An aileron servo hangs on a screwed lid under a drone's right wing. Design the piece inside the lower skin that receives the lid.

Datum: the middle of the lid's inner face. The lid is 56 mm fore and aft by 60 mm along the span, with 4 mm corners. Its screws, 2.2 x 6.5 through 1.5 mm of lid, stand 17 mm fore and aft and 25.5 mm along the span from the middle. Two stiffening pads on it, 2.7 mm high, fill 50.8 x 41.2 mm overall. The servo enters between the screws.

The skin's opening is 56.6 x 60.6 mm. Because the skin is curved, its inside lies about 2.4 mm below the lid's inner face at the front edge and 0.6 mm above it at the rear. The pocket in the foam is 72 mm fore and aft, with its middle 3 mm ahead of the datum. Along the span it runs from 39 mm inboard of the datum to 92 mm outboard, and its roof is 19 mm above the datum. A stalled servo pulls 109 N fore and aft, 11.5 mm below the datum. 100 a year.

The lid is flat and the skin is not, so the frame must be curved below and flat where the lid sits. That shape, at this number, suits sintered nylon, which needs no tool.

The frame is 63 x 74 mm outside, which gives it a bonding flange beyond the skin's opening and still fits the foam's pocket. Its underside follows the skin. At the rear the skin rises above the lid's seat, so there the frame reaches down through the opening and keeps the seat whole.

The window is 51.5 x 42 mm. It passes the servo and leaves the lid's stiffening pads about 0.4 mm all round. The rod's pull tips the lid with 109 x 11.5 = 1,250 N mm. Over 34 mm between screws, that is 37 N on two of them. Material 7 mm high takes pilots of 1.7 mm, 6.5 mm deep, closed at the top.

The model, in build123d:

```python
"""Right servo bay, where it lies in the wing panel.

The origin is the leading edge at the panel's root; x runs outboard, y aft and z up.
The middle of the lid's inner face is at (1119.7, 202.7, -8.6).
"""

import functools
import math
from build123d import *

BOND = 0.2  # glue line round formed skins and printed seats
PANEL_SPAN, ROOT_CHORD, TIP_CHORD, TIP_SWEEP = 1455, 285, 195, 129
WING_SLOPES = (0.18, 0.10)  # upper and lower face toward the trailing edge; 15% thick
CREST, EDGE = 0.3, 0.6  # the thickest place as a share of the chord; half the trailing edge
WING_STRAIGHT = 0.62  # the faces are flat behind this share of the chord
WING_WALL = 1.0
HINGE_CHORD = 48
AILERON_X = 1100
LINK = 56
SERVO_OFFSET = 8.25
LID_Z = -10.5
LID_SIZE = (56, 60)
LID_MIDDLE = 18
LID_SCREWS = [(x, y) for x in (-17, 17) for y in (-7.5, 43.5)]


def tan(degrees):
    return math.tan(math.radians(degrees))


def at(origin, z_dir=(0, 0, 1), x_dir=None):
    """The place with this origin and these axes."""
    return Plane(origin, x_dir=x_dir, z_dir=z_dir).location


def foil_height(y, chord, slope, straight=WING_STRAIGHT):
    """One face of an aerofoil: an elliptic nose, a parabola from the crest, and a flat run to the edge."""
    s, crest = y / chord, slope * (1 - (straight + CREST) / 2)
    if s < CREST:
        share = crest * math.sqrt(max(1 - (1 - s / CREST) ** 2, 0))
    elif s < straight:
        share = crest - slope * (s - CREST) ** 2 / (2 * (straight - CREST))
    else:
        share = slope * (1 - s)
    return share * chord + EDGE * min(s / straight, 1)


def foil_edge(x, lead, chord, slope, side, inset=0.0, cut=0.0, straight=WING_STRAIGHT):
    """That face as a curve across x, inset, from the leading edge to cut ahead of the trailing edge."""
    end, points = chord - cut, [Vector(x, lead + inset, 0)]
    for k in range(1, 14):
        y = end * (k / 14) ** 2
        z = foil_height(y, chord, slope, straight)
        rise = (foil_height(y + 0.01, chord, slope, straight) - z) / 0.01
        points.append(Vector(x, lead + y + inset * rise / math.hypot(1, rise), side * (z - inset / math.hypot(1, rise))))
    points.append(Vector(x, lead + end, side * (foil_height(end, chord, slope, straight) - inset * math.hypot(1, slope))))
    return Edge.make_spline(points, [Vector(0, 0, points[1].Z), Vector(0, 1, -side * slope) * (end / 7)], parameters=list(range(15)), scale=False)


def foil(x, lead, chord, slopes=WING_SLOPES, inset=0.0, cut=0.0, straight=WING_STRAIGHT):
    upper, lower = (foil_edge(x, lead, chord, slope, side, inset, cut, straight) for slope, side in zip(slopes, (1, -1)))
    return Wire([upper, Edge.make_line(upper @ 1, lower @ 1), lower])


def wing_lead(x):
    return TIP_SWEEP * x / PANEL_SPAN


def wing_chord(x):
    return ROOT_CHORD + (TIP_CHORD - ROOT_CHORD) * x / PANEL_SPAN


def wing_body(x0, x1, inset=0.0, cut=0.0, slopes=WING_SLOPES):
    return Solid.make_loft([foil(x, wing_lead(x), wing_chord(x), slopes, inset, cut) for x in (x0, x1)], ruled=True)


def cut(*solids):
    for solid in solids:
        add(solid, mode=Mode.SUBTRACT)


def post(d, z0, z1, x=0.0, y=0.0):
    return Solid.make_cylinder(d / 2, z1 - z0, Plane((x, y, z0)))


def rounded(wide, long, radius, x=0.0, y=0.0):
    with BuildSketch() as sketch:
        with Locations((x, y)):
            RectangleRounded(wide, long, radius)
    return sketch.face()


def pad(wide, long, radius, z0, z1, x=0.0, y=0.0):
    return Solid.extrude(Pos(0, 0, z0) * rounded(wide, long, radius, x, y), (0, 0, z1 - z0))


DROOP = (math.degrees(math.atan(WING_SLOPES[0])) - math.degrees(math.atan(WING_SLOPES[1]))) / 2  # of the trailing wedge's middle line
EDGE_SWEEP = math.degrees(math.atan((TIP_SWEEP + TIP_CHORD - ROOT_CHORD) / PANEL_SPAN))
AILERON_LINE = Pos(AILERON_X, wing_lead(AILERON_X) + wing_chord(AILERON_X) - HINGE_CHORD, HINGE_CHORD * tan(DROOP)) * Rot(0, 0, EDGE_SWEEP)
LID = at((0, -SERVO_OFFSET, LID_Z), x_dir=(0, -1, 0))  # from the servo's axis
WING_LID = AILERON_LINE * Pos(0, -LINK, 0) * LID
RIB_INSET = WING_WALL + BOND / 2


def lid_window(play=0.3):
    return rounded(LID_SIZE[0] + 2 * play, LID_SIZE[1] + 2 * play, 4 + play, 0, LID_MIDDLE)


def lid_seat_cuts():
    """From a lid's inner face: its recess, the window for the servo and the pilots of its screws."""
    return [Solid.extrude(lid_window(0.2), (0, 0, -8)), pad(51.5, 42, 1, -1, 18.5, 0, LID_MIDDLE), *[post(1.7, -1, 6.5, x, y) for x, y in LID_SCREWS]]


@functools.cache
def make_right_servo_bay():
    with BuildPart() as bay:
        add(WING_LID * pad(LID_SIZE[0] + 7, LID_SIZE[1] + 14, 6, -6, 7, 0, LID_MIDDLE))
        add(wing_body(AILERON_X - 40, AILERON_X + 80, RIB_INSET, 24), mode=Mode.INTERSECT)
        add(WING_LID * Solid.extrude(lid_window(0.1), (0, 0, 4)))
        cut(*[WING_LID * solid for solid in lid_seat_cuts()])
    return bay.part


result = make_right_servo_bay()
```
